- Passes a small motor's torque to the first wheel of a gear train: 3 mN m at most, up to 39,000 rpm.
- Datum: the motor's front face. A nose 2.5 mm across stands 0.5 mm high. The shaft is 1.0 mm across and ends at 1.7 mm, with a flat 0.35 mm from its axis from the nose upward.
- Wheel: 45 teeth, module 0.15, 20°, profile shift -0.45, at 4.35 mm centres. Its teeth lie from 0.8 to 1.3 mm. Ratio 45:13.
- Motor and pinion go together through a 2.51 mm hole.
- Another wheel passes over the pinion from 2.4 mm up.
- Greased, in a closed gear room.
- 5,000 a year.

Thirteen teeth at module 0.15 leave little metal round a 1 mm shaft. A profile shift of +0.45 lifts the roots to 1.68 mm across, which leaves 0.33 mm over the round part of the bore; unshifted teeth would leave 0.26 mm. The tips come to 2.34 mm and pass the hole.

The bore is a D with 0.01 mm of play all round. Its flat drives, and retaining compound holds the pinion on. The bore is blind: a 0.4 mm cap rests on the shaft's end and sets the height without a gauge. At 1.5 mm long, the pinion then ends 0.1 mm above the nose and covers the wheel's whole face.

A blind D bore inside fine teeth is awkward to cut, so the part is moulded in one from steel, gated on the cap, and case-hardened against wear.

The model, in CadQuery:

```python
"""Motor pinion. It slips on the motor's shaft as far as its cap; the flat drives it and retaining compound holds it.
Origin: on its axis at the open end, 0.6 mm above the motor's front face"""

from math import acos, cos, degrees, pi, radians, sin, sqrt, tan
import cadquery as cq

EDGE = 0.1
MODULE, PINION, PINION_SHIFT, DEDENDUM = 0.15, 13, 0.45, 1.35
PRESSURE_ANGLE = 20
PINION_ADDENDUM = 0.85
SHAFT_D = 1
SHAFT_FLAT = 0.35
PINION_L, PINION_CAP, PINION_PLAY = 1.5, 0.4, 0.01


def polar(r, angle):
    return r * cos(radians(angle)), r * sin(radians(angle))


def teeth(module, count, shift, addendum, dedendum):
    """An involute spur outline with fully rounded roots, and one tooth on +x."""
    a = radians(PRESSURE_ANGLE)
    pitch, step = module * count / 2, 360 / count
    base, root, tip = pitch * cos(a), pitch + module * (shift - dedendum), pitch + module * (shift + addendum)

    def roll(r):
        return acos(min(base / r, 1))

    def half(r):
        return degrees((pi / 2 + 2 * shift * tan(a)) / count + tan(a) - a - tan(roll(r)) + roll(r))

    foot = root
    for _ in range(40):  # the radius at which the root's arc is tangent to both flanks
        gap = radians(step / 2 - half(foot))
        lean = gap + roll(foot)
        foot = (foot + (root + foot * sin(gap) * (1 - sin(lean)) / cos(lean)) / cos(gap)) / 2
    start = max(base, foot)
    radii = [start + (tip - start) * (k / 4) ** 2 for k in range(5)]
    plan = cq.Workplane("XY").moveTo(*polar(foot, -half(foot)))
    for at in (k * step for k in range(count)):
        up = [polar(r, at - half(r)) for r in radii]
        down = [polar(r, at + half(r)) for r in reversed(radii)]
        if foot < start:
            plan = plan.lineTo(*up[0])
        plan = (
            plan.threePointArc(up[1], up[2])
            .threePointArc(up[3], up[4])
            .threePointArc(polar(tip, at), down[0])
            .threePointArc(down[1], down[2])
            .threePointArc(down[3], down[4])
        )
        if foot < start:
            plan = plan.lineTo(*polar(foot, at + half(foot)))
        plan = plan.threePointArc(polar(root, at + step / 2), polar(foot, at + step - half(foot)))
    return plan.close()


bore_r = SHAFT_D / 2 + PINION_PLAY
flat_y = SHAFT_FLAT + PINION_PLAY
flat_x = sqrt(bore_r ** 2 - flat_y ** 2)
bore = (
    cq.Workplane("XY")
    .moveTo(-flat_x, flat_y)
    .threePointArc((0, -bore_r), (flat_x, flat_y))
    .close()
    .extrude(PINION_L - PINION_CAP)
)

result = (
    teeth(MODULE, PINION, PINION_SHIFT, PINION_ADDENDUM, DEDENDUM)
    .extrude(PINION_L)
    .cut(bore)
    .edges(cq.selectors.BoxSelector((-0.55, -0.55, -0.05), (0.55, 0.55, 0.05), boundingbox=True))
    .chamfer(EDGE)
)
```
